A tail servo on a drone must come out through its own hatch, and this part is both hatch and servo mount. Take the middle of the control surface's hinge as zero, with y up the panel. The skin's opening is 74 mm fore and aft by 112 along the hinge, centred 77 mm ahead of it; the skin lies 21 mm below the hinge plane at the front of the opening and 16 at the rear.

The servo, sealed against water and 46 × 20 × 40, is centred on the hinge plane, between 54 and 100 mm ahead and y 10 and 50. Its ears take screws along y at 50 and 104 mm ahead, against a face at y 21. Its arm, 90 mm ahead, carries a rod 28 mm below the plane with 11 mm ends, running aft, at up to 315 N when the arm has swung its full 25°. Fixed tabs on the hinge plane take three screws: 105.5 and 48.5 ahead at y 44, and 77 ahead at y -44. It flies in rain; 40 a year.

The rod hangs below the skin, so the hatch needs a bulge outside and a mount inside. Printing both as one piece of PA12 avoids a joint in the servo's load path, and needs no mould at 40 a year. It is painted.

The plate is 2.2 mm thick, follows the skin's curve and laps the opening by 8 mm all round. It stands 0.5 mm off the skin, because it must seat on the three tabs and nowhere else.

Two posts stand on a solid foot under the servo and take its ear screws in 2.2 mm holes. The 315 N thus runs mainly through the posts to the two tabs beside them, and the thin plate carries little.

The bulge is 38 mm wide and reaches 39 mm below the hinge plane. With its 2.2 mm wall it clears the rod's ends, which reach 33.5 mm, by about 3 mm. It is open at the rear, where the rod leaves. The cover screws' heads sit in 6.2 mm wells.

The part in build123d (millimetres):

```python
"""Left low servo cover.

x runs aft from the panel's trailing edge, y up the panel and z up from the hinge plane; the middle of the hinge is at (-70, 268.2, 0).
"""

import math
from build123d import *

LEFT, RIGHT = SIDES = (-1, 1)
UPPER, LOWER = HALVES = (1, -1)
DRAFT = math.tan(math.radians(2.5))  # of formed shells at their rim
PITCH = {3: 0.5, 4: 0.7, 5: 0.8, 6: 1, 8: 1.25}
EDGE, BEVEL = 1.8, math.tan(math.radians(30))  # half of a trailing edge, and its slope to the seam
RUDDERVATOR = (11, 70, 430)
TANG_T = 2
SERVO_X, SERVO_Y, SERVO_T, SERVO_EAR, SERVO_SCREWS = (-100, -54), (10.3, 50), 20, (18, 21), (-104, -50)
SERVO_BAY = (-77, 74, 112)
COVER_LAP, COVER_T, COVER_GAP = 8, 2.2, 0.5
COVER_SCREWS, COVER_SEAT, SERVO_POST = ((-105.5, 44), (-48.5, 44), (-77, -44)), -8, 11
TAIL_CHORD = 344.5
TAIL_TAPER = 0.155
TAIL_FOIL = (0.14, 0)
TAIL_Y = (50, 920)  # the skins' ends
TAIL_TANGS = [sum(TAIL_Y) / 2 + k * (RUDDERVATOR[2] + TANG_T + 1.6) for k in (-1, 0, 1)]
RUDDERVATOR_Y = [(a + b) / 2 for a, b in zip(TAIL_TANGS, TAIL_TANGS[1:])]
DOWN = (0, 0, -1)


def solve(function, low, high):
    """Where the function passes through zero."""
    rising = function(high) > function(low)
    for _ in range(36):
        middle = (low + high) / 2
        low, high = (low, middle) if (function(middle) > 0) == rising else (middle, high)
    return middle


def steps(start, end, count):
    return [start + (end - start) * k / count for k in range(count + 1)]


def inset(surface, station, u, wall, turn):
    """The point of the station's section that lies a wall's thickness under the surface; turn says which way is in."""
    point, e = surface(station, u), 1e-4
    along = surface(station, u + e) - surface(station, u - e)
    inward = turn * 1j * along / abs(along)
    slope = ((surface(station + e, u) - point) / inward).real / e
    return point + inward * wall * math.hypot(1, slope)


def curve(points):
    return Edge.make_spline([Vector(p.real, p.imag) for p in points], parameters=list(range(len(points))))


def lines(*points):
    return [Edge.make_line((a.real, a.imag), (b.real, b.imag)) for a, b in zip(points, points[1:])]


def at_x(x):
    """The plane across the aircraft: its x is the span, its y the height."""
    return Plane.YZ.offset(x)


def at_y(y):
    """The plane of a rib: its x runs aft, its y up."""
    return Plane.XZ.offset(-y)


def block(x, y, z):
    """A box between two values of each coordinate."""
    return Solid.make_box(*(abs(b - a) for a, b in (x, y, z)), Plane((min(x), min(y), min(z))))


def rod(start, end, d):
    way = Vector(end) - Vector(start)
    return Solid.make_cylinder(d / 2, way.length, Plane(start, z_dir=way))


def hole(at, along, d, depth, thread=0):
    """A drilled hole; with a thread of that length, d is its major diameter."""
    return {"at": Vector(at), "along": Vector(along).normalized(), "d": d, "depth": depth, "thread": thread}


def drills(holes):
    """What the holes take away."""
    cuts = []
    for h in holes:
        start, tapped = h["at"] - h["along"] * 0.5, h["thread"]
        cuts.append(rod(start, h["at"] + h["along"] * (tapped or h["depth"]), h["d"]))
        if 0 < tapped < h["depth"]:
            cuts.append(rod(h["at"] + h["along"] * tapped, h["at"] + h["along"] * h["depth"], h["d"] - PITCH[h["d"]]))
    return cuts


def naca(foil, half, u):
    """Height of a four-digit section of chord 1."""
    s = u * u
    camber = s * (0.8 - s) / 0.16 if s < 0.4 else (0.2 + 0.8 * s - s * s) / 0.36
    return foil[1] * camber + half * 5 * foil[0] * (0.2969 * u - 0.126 * s - 0.3516 * s ** 2 + 0.2843 * s ** 3 - 0.1036 * s ** 4)


def foil_surface(foil, half, plan):
    """plan(y) gives leading edge, trailing edge, the chord that sets the heights, and the rise."""
    def surface(y, u):
        lead, trail, chord, rise = plan(y)
        return complex(lead + (trail - lead) * u * u, rise + chord * naca(foil, half, u) + half * EDGE * u * u)

    return surface


def tail_plan(y):
    chord = TAIL_CHORD - TAIL_TAPER * y
    return -chord, 0, chord, 0


TAIL = (TAIL_FOIL, tail_plan)


def half_foil(panel, half, places, depth=0, foot=6):
    """One half of a panel, a depth under its skin, with a bevelled trailing edge and a drafted foot past the chord plane."""
    surface, sections = foil_surface(panel[0], half, panel[1]), []
    for y in places:
        trail = panel[1](y)[1]
        edge = trail - depth * math.hypot(1 / BEVEL, 1, panel[1](y + 1)[1] - trail)
        last = solve(lambda u: (inset(surface, y, u, depth, -half) - edge).real + half * inset(surface, y, u, depth, -half).imag / BEVEL, 0.8, 1.02)
        points = [inset(surface, y, u, depth, -half) for u in steps(0, last, 18)]
        below = [complex(edge + foot / BEVEL, -half * foot), complex(points[0].real - 2 * DRAFT * foot, -half * foot)]
        sections.append(at_y(y) * Wire([curve(points), *lines(points[-1], *below, points[0])]))
    return Solid.make_loft(sections, ruled=len(sections) == 2)


def tail_hinge(y, side=LEFT):
    return Pos(-RUDDERVATOR[1], -side * y, 0)


def window(hinge, x, length, width, radius):
    """An opening in a skin, square to a hinge, seen from above."""
    with BuildSketch(Location((hinge.position.X, hinge.position.Y, 0), hinge.orientation)) as opening:
        with Locations((x, 0)):
            RectangleRounded(length, width, radius)
    return opening.sketch


def half_oval(wide, deep):
    """A full half oval under the x axis."""
    points = [complex(wide * math.copysign(abs(math.cos(a)) ** 0.5, math.cos(a)) if k != 6 else 0, -deep * abs(math.sin(a)) ** 0.5) for k, a in enumerate(steps(0, math.pi, 12))]
    points[0], points[-1] = complex(wide, 0), complex(-wide, 0)
    return Wire([curve(points), *lines(points[-1], points[0])])


panel = TAIL
hinge = tail_hinge(RUDDERVATOR_Y[0])
droop = 0
hand = 1

x, length, width = SERVO_BAY
y, rear, seat = hinge.position.Y, x + length / 2 + COVER_LAP, hinge * Rot(0, droop, 0)
posts = [(SERVO_X[0] - SERVO_POST, SERVO_X[0] - 0.3), (SERVO_X[1] + 0.3, SERVO_X[1] + SERVO_POST)]
across, floor, boss = (hand * SERVO_EAR[1], hand * SERVO_Y[1]), -SERVO_T / 2 - 0.3, Vector(COVER_SCREWS[2][0], hand * COVER_SCREWS[2][1])

def blister(wall):
    front = x - length / 2
    rows = ((front - 6 + wall, 16, 24), (front - 1 + wall / 2, 18, 35), (front + 10, 19, 39), (x + 10, 19, 39), (rear - 1 + 2 * wall, 17, 37))
    return seat * Solid.make_loft([at_x(at) * Pos(0, -8) * half_oval(wide - wall, deep - 8 - wall) for at, wide, deep in rows], ruled=True)

def outside(gap, reach):
    return half_foil(panel, LOWER, (y - reach, y + reach), -gap, foot=reach / 10)

with BuildPart() as cover:
    extrude(window(hinge, x, length + 2 * COVER_LAP, width + 2 * COVER_LAP, 8 + COVER_LAP), amount=60, dir=DOWN)
    add(outside(COVER_GAP + COVER_T, 90), mode=Mode.INTERSECT)
    add(blister(0))
    add(blister(COVER_T), mode=Mode.SUBTRACT)
    add(outside(COVER_GAP, 100), mode=Mode.SUBTRACT)
    for foot in (block((posts[0][0], posts[1][1]), across, (-60, floor)), rod(boss + (0, 0, -60), boss + (0, 0, floor), SERVO_POST)):
        add(seat * foot & outside(COVER_GAP + COVER_T / 2, 110))
    add([seat * block(post, across, (floor, 0)) for post in posts] + [seat * rod(boss + (0, 0, floor), boss, SERVO_POST)])
    add([seat * block(post, (across[0], across[0] + hand * 14), (0, 8)) for post in posts])
    holes = [*(hole((at, across[0], 0), (0, hand, 0), 2.2, 12) for at in SERVO_SCREWS),
             *(hole((at, hand * aside, z), DOWN, d, 40) for at, aside in COVER_SCREWS for z, d in ((0, 3.2), (COVER_SEAT - 0.5, 6.2)))]
    add([seat * cut for cut in drills(holes)], mode=Mode.SUBTRACT)

result = cover.part
```
